Open-topped case for the electronics that ride on a servo motor. Datum: motor's top face, case's front edge, centreline; (back, across), heights in mm.

- Room: 95 long, 64 wide.
- Motor: up to 88 °C, M3 threads at (21, ±17) and (42.5, ±17). Its top is flat to 16.2 either side of the centreline, then rounds off at radius 4. Insulating washers, 9 × 1.5, go between. Little of that heat may reach the case.
- Power board: 53 wide, from 3.3 to 87.5, notched to leave a 9.5 mm square free at each corner of the case, underside 7.5 high, M3 fixings at (14.5, ±22.5), (27.5, ±22.5) and (76, ±22.5).
- Its chips shed heat downwards through a soft pad, 12 × 42 × 1, centred 57 back, to be squeezed by 0.2.
- Openings: for a lead guide 15.3 × 12.7, centred 12.15 back; for a grommet neck 5 × 12, centred 75.5 back.
- Lid: underside 18 high over the first 21, then 33.5. M3 screws at (5, ±25) and (86, ±25).
- Contents and case weigh about 0.3 kg. 10,000 a year.

The case is also the chips' heat sink, and it needs feet, bosses and posts at many heights. Die-cast A380 gives all of them in one piece.

The floor stands 3 mm above the motor: 1.5 mm of foot and 1.5 mm of washer. The case bears on the washers at four small feet only.

The washers reach from 12.5 to 21.5 mm off the centreline. With the motor's top edges rounded at 4 mm the flat ends at 16.2 mm, so over half of each washer would overhang and its screw would pull 0.8 mm outside the flat. The housing's designer is therefore asked to extrude it with its two top edges rounded at 1 mm, and the case relies on that. That carries the flat out to 16.2 + 4 − 1 = 19.2 mm, 2.2 mm past the screw's axis, and leaves the washers, the height and the screws' hold in the thread as they are. The outer 21.5 − 19.2 = 2.3 mm of each washer still overhangs, which is under a quarter of its face.

A step under the chips is milled to 6.7 mm above the motor, and the board's bosses to 7.5 mm. That leaves 0.8 mm for the 1 mm pad. Both are cut from the same side, so the squeeze does not depend on casting tolerance. With 3 W/m K the pad adds 0.0008 / (3 × 0.012 × 0.042) = 0.53 K/W.

Walls and floor are nominally 2 mm, with 0.9° of draft outside and 1.8° inside. The rim steps with the lid. The lid's screws enter 8 mm corner posts, which are cored from below so that they do not become solid lumps.

The part in CadQuery (millimetres):

```python
"""Drive base; z = 0 is the underside of its floor, 3 mm above the motor's top face."""

import math
import cadquery as cq

FRAME = 60
STOCK = 0.5  # on cast faces that are machined
CAST_R = 0.8
M3 = 3
M3_CLEAR = 3.4
M3_TAP = 2.5
HOLDER_L = 7.5
HOLDER_SEAT = 4
SENSE_GAP = 1
SENSOR_H = 1.1
TAIL_END_X = 81.5
HOLDER_X = TAIL_END_X - HOLDER_SEAT
NOTCH_W = 13
GLAND_SCREW_X = 11
GLAND_W = NOTCH_W - 0.3
GLAND_FRONT = 3
GLAND_END = 18.3
ENCODER_X = HOLDER_X + HOLDER_L + SENSE_GAP + SENSOR_H
GH_T = 4.25
WIRE_X = ENCODER_X - GH_T / 2
GROMMET_NECK = (12, 5)
BOX_X, BOX_Z, BOX_L, BOX_W, BOX_H = 9.5, 63, 91, 60, 32
SHELF_L, SHELF_H, LID_T, LID_R, LID_PLAY, BOX_CORNER = 19.5, 16.5, 1.5, 1.5, 0.3, 1
RIM_H, FOOT_H = BOX_H - LID_T, BOX_Z - FRAME
BOX_WALL, BOX_FLOOR, BOX_DRAFT, BOX_CORE_DRAFT, CORNER_POST = 2, 2, 0.9, 1.8, 8
LID_INSET = 5
LID_SCREWS = [(x, j * (BOX_W / 2 - LID_INSET), z) for x, z in ((LID_INSET, SHELF_H), (BOX_L - LID_INSET, BOX_H)) for j in (1, -1)]
LID_THREAD, LID_DRILL, POST_SINK = 5.7, 6.7, 4.2
FEET = [(x, j * 17) for x in (21, 42.5) for j in (1, -1)]
FOOT_D = 10.5
FOOT_SEAT = 0.5
FOOT_WELL = 6.4
FOOT_WASHER = (3.2, 9, 1.5)  # with stainless screws, 0.15 W/K from the motor: the box stays at 75 C at full load in air of 40 C
FOOT_L = FOOT_H - FOOT_WASHER[2]
POWER_Z = 4.5
BOSS_D = 6.4
BOSS_Y = 22.5
SPACERS = [(x, j * BOSS_Y) for x in (27.5, 76) for j in (1, -1)]
POWER_SCREWS = [(14.5, j * BOSS_Y) for j in (1, -1)]
PAD_AT = 57
PAD = (12, 42)
PAD_T = 1
PAD_SQUEEZE = 0.2


def rounded(x, length, width, radius):
    """A rectangle with round corners, centred on (x, 0)."""
    return cq.Sketch().push([(x, 0)]).rect(length, width).reset().vertices().fillet(radius)


def cones(points, r, r_end, height):
    """Cones that start at the points with radius r; a negative height runs down."""
    cone = cq.Solid.makeCone(r, r_end, abs(height), dir=cq.Vector(0, 0, math.copysign(1, height)))
    return cq.Workplane("XY").pushPoints(points).eachpoint(lambda loc: cone.moved(loc), True)


def drilled(depth, d, drill_depth, drill_d):
    """A blind tapped hole that runs from z = 0 down, with the drill's run-out and point."""
    point = drill_d / 2 * math.tan(math.radians(20))
    return (
        cq.Workplane("XZ")
        .polyline([(0, 0), (d / 2, 0), (d / 2, -depth), (drill_d / 2, -depth), (drill_d / 2, -drill_depth), (0, -drill_depth - point)])
        .close()
        .revolve(360, (0, 0, 0), (0, 1, 0))
    )


def drafted(sketch, start, depth, angle, radius=CAST_R):
    """A body or pocket that runs down from z = start, tapers and ends in a radius."""
    body = cq.Workplane("XY").placeSketch(sketch).extrude(depth, taper=angle)
    if radius:
        body = body.faces(">Z").edges().fillet(radius)
    return body.mirror("XY").translate((0, 0, start))


GLAND_HOLE_AT = GLAND_SCREW_X + (GLAND_FRONT + GLAND_END) / 2 - BOX_X
WIRE_AT = WIRE_X - BOX_X
PAD_Z = POWER_Z - PAD_T + PAD_SQUEEZE


def above_rim():
    """All that lies above the base's stepped rim, where the lid sits."""
    riser, shelf = SHELF_L + LID_T + LID_PLAY, SHELF_H - LID_T
    return (
        cq.Workplane("XZ")
        .polyline([(-40, shelf), (riser, shelf), (riser + 0.4, RIM_H), (BOX_L + 40, RIM_H), (BOX_L + 40, 80), (-40, 80)])
        .close()
        .extrude(BOX_W + 20, both=True)
        .edges(cq.selectors.NearestToPointSelector((riser, 0, shelf)))
        .fillet(LID_R + LID_T - 0.2)
        .edges(cq.selectors.NearestToPointSelector((riser + 0.4, 0, RIM_H)))
        .fillet(LID_R)
    )


def base_outside():
    return drafted(rounded(BOX_L / 2, BOX_L, BOX_W, BOX_CORNER), RIM_H, RIM_H, BOX_DRAFT, 0)


def base_casting():
    room = (
        cq.Sketch()
        .push([(BOX_L / 2, 0)])
        .rect(BOX_L - 2 * BOX_WALL, BOX_W - 2 * BOX_WALL)
        .push([(x, j * BOX_W / 2) for x in (0, BOX_L) for j in (1, -1)])
        .rect(2 * CORNER_POST, 2 * CORNER_POST, mode="s")
        .reset()
        .vertices("not (<X or >X or <Y or >Y)")
        .fillet(3)
        .reset()
        .vertices("<X or >X or <Y or >Y")
        .fillet(2)
    )
    casting = (
        base_outside()
        .cut(above_rim())
        .cut(drafted(room, RIM_H, RIM_H - BOX_FLOOR, BOX_CORE_DRAFT))
    )
    # Board bosses and the cooling step
    bosses = SPACERS + POWER_SCREWS
    slots = (
        cq.Workplane("XY", origin=(0, 0, BOX_FLOOR))
        .pushPoints([(x, y + math.copysign(1.6, y)) for x, y in bosses])
        .slot2D(3.2 + BOSS_D + 0.6, BOSS_D + 0.6, 90)
        .extrude(1.5, taper=8)
    )
    pad = (
        cq.Workplane("XY", origin=(0, 0, BOX_FLOOR))
        .placeSketch(rounded(PAD_AT, PAD[0] + 1, PAD[1] + 1, 2))
        .extrude(PAD_Z + STOCK - BOX_FLOOR, taper=7)
    )
    casting = (
        casting.union(slots)
        .union(cones([(*p, BOX_FLOOR) for p in bosses], BOSS_D / 2, BOSS_D / 2 - 0.3, POWER_Z + STOCK - BOX_FLOOR))
        .union(pad)
        .edges(
            cq.selectors.BoxSelector(
                (PAD_AT - PAD[0] / 2 - 1, -PAD[1] / 2 - 1, BOX_FLOOR - 0.1),
                (PAD_AT + PAD[0] / 2 + 1, PAD[1] / 2 + 1, BOX_FLOOR + 0.1),
                boundingbox=True,
            )
        )
        .fillet(0.6)
    )
    # Feet, which stand on insulating washers and keep the box 3 mm off the hot motor
    casting = (
        casting.union(cones([(*p, 0) for p in FEET], FOOT_D / 2, FOOT_D / 2 - 0.3, -(FOOT_L + STOCK)))
        .edges("%CIRCLE")
        .filter(lambda e: abs(e.radius() - FOOT_D / 2) < 0.01)
        .fillet(0.6)
        .cut(cones([(*p, FOOT_SEAT) for p in FEET], FOOT_WELL / 2, FOOT_WELL / 2 + 0.25, BOX_FLOOR - FOOT_SEAT))
    )
    # Passages for the gland and the grommet
    for passage in (
        rounded(GLAND_HOLE_AT, GLAND_END - GLAND_FRONT + 0.4, GLAND_W + 0.4, 1.5),
        rounded(WIRE_AT, *GROMMET_NECK[::-1], 1.5),
    ):
        casting = casting.cut(cq.Workplane("XY").placeSketch(passage).extrude(BOX_FLOOR, taper=-7))
    # The corner posts are cored from below
    for x, y, z in LID_SCREWS:
        depth = min(z - LID_T - LID_DRILL - 3, 17)
        casting = casting.cut(cones([(x, y, 0)], 2.5, 2.5 - 0.05 * depth - 0.1, depth))
    return casting


power = cq.Workplane("XY", origin=(0, 0, POWER_Z)).pushPoints(SPACERS + POWER_SCREWS)
feet = cq.Workplane("XY", origin=(0, 0, FOOT_SEAT)).pushPoints(FEET)

base = (
    base_casting()
    .cut(cq.Workplane("XY", origin=(0, 0, -FOOT_L - 1)).box(2 * BOX_L, BOX_W, 1, centered=(True, True, False)))
    .cut(cq.Workplane("XY", origin=(PAD_AT, 0, PAD_Z)).box(PAD[0] + 2, PAD[1] + 2, 1, centered=(True, True, False)))
    .cut(power.circle(4).extrude(1))
    .cut(power.circle(M3 / 2).extrude(-(POWER_Z + 1)))
    .cut(feet.circle(M3_CLEAR / 2).extrude(-(FOOT_L + 1)))
)
for x, y, z in LID_SCREWS:
    base = base.cut(drilled(LID_THREAD, M3, LID_DRILL, M3_TAP).translate((x, y, z - LID_T)))
    base = base.cut(cones([(x, y, z - LID_T)], POST_SINK / 2, 0, -POST_SINK / 2))

result = base
```
